We need 200,000 screws a year to clamp cables in a brass terminal. The thread is 1/4 BSF, the torque 2.26 N m, and the fitter uses a flat screwdriver from above.

Heights are from the axis of the 5.8 mm cable tunnel. The terminal's top is at 11 mm and its thread is tapped down to 0, with run-out at the bottom. A cover's underside is at 14.5 mm and must go on with the tunnel fully open.

The screw pushes a separate pad, 5 mm across and 2 mm thick, which must stay attached but not turn with it. The pad has a 2 mm stem that goes up through the screw and is peened over from the driver's end. The pad's face travels from 2.9 mm down to -2.35 mm.

At 2.26 N m the thrust is about 2.26 / (0.2 x 0.00635) = 1,800 N, and the pad's stem makes the screw hollow just where the driver acts. I therefore turn it from cold-drawn C45 and zinc plate it.

Length is 9 mm. With the pad clear of the tunnel the top stands at 13.9 mm, 0.6 mm under the cover. The last 2 mm at the tip is a plain nose, 5 mm across, so with the pad fully down the thread is still 1.65 mm above the tunnel's axis and out of the run-out.

A 2.1 mm bore passes the stem, and a 3 mm counterbore from the driver's end gives its peened head a shoulder. The slot is 1.2 mm wide and 2.4 mm deep. On a thin conductor the screw's top sinks below the terminal's, so the blade has to pass the 5.1 mm core of the tapped hole. A 5 mm blade bears on the two lands with about 2.26 / 0.004 = 565 N each, on 1 x 2.4 = 2.4 mm², or 235 MPa. That is under half the 500 MPa or more at which cold-drawn C45 yields.

CAD program (build123d, mm):

```python
"""Clamp screw. Z = 0 is its tip, not the tunnel's axis, and Z runs up to the driver's end.

Its plain nose lets the pad reach the tunnel's floor before the thread meets the run-out in the terminal.
"""

from build123d import *

BSF_D = 6.35
CLAMP_L, NOSE_L, CLAMP_CHAMFER, CLAMP_SLOT_W, CLAMP_SLOT_DEPTH = 9, 2, 0.6, 1.2, 2.4
CLAMP_BORE, CLAMP_BORE_L, CLAMP_COUNTERBORE = 2.1, 5.5, 3
PAD_D = 5

r, c = BSF_D / 2, CLAMP_CHAMFER
with BuildPart() as screw:
    with BuildSketch(Plane.XZ):
        Polygon((0, 0), (PAD_D / 2, 0), (PAD_D / 2, NOSE_L), (r, NOSE_L + r - PAD_D / 2),
                (r, CLAMP_L - c), (r - c, CLAMP_L), (0, CLAMP_L), align=None)
    revolve(axis=Axis.Z)
    with Locations((0, 0, CLAMP_L)):
        CounterBoreHole(CLAMP_BORE / 2, CLAMP_COUNTERBORE / 2, CLAMP_L - CLAMP_BORE_L)
        Box(BSF_D, CLAMP_SLOT_W, 2 * CLAMP_SLOT_DEPTH, mode=Mode.SUBTRACT)

result = screw.part
```
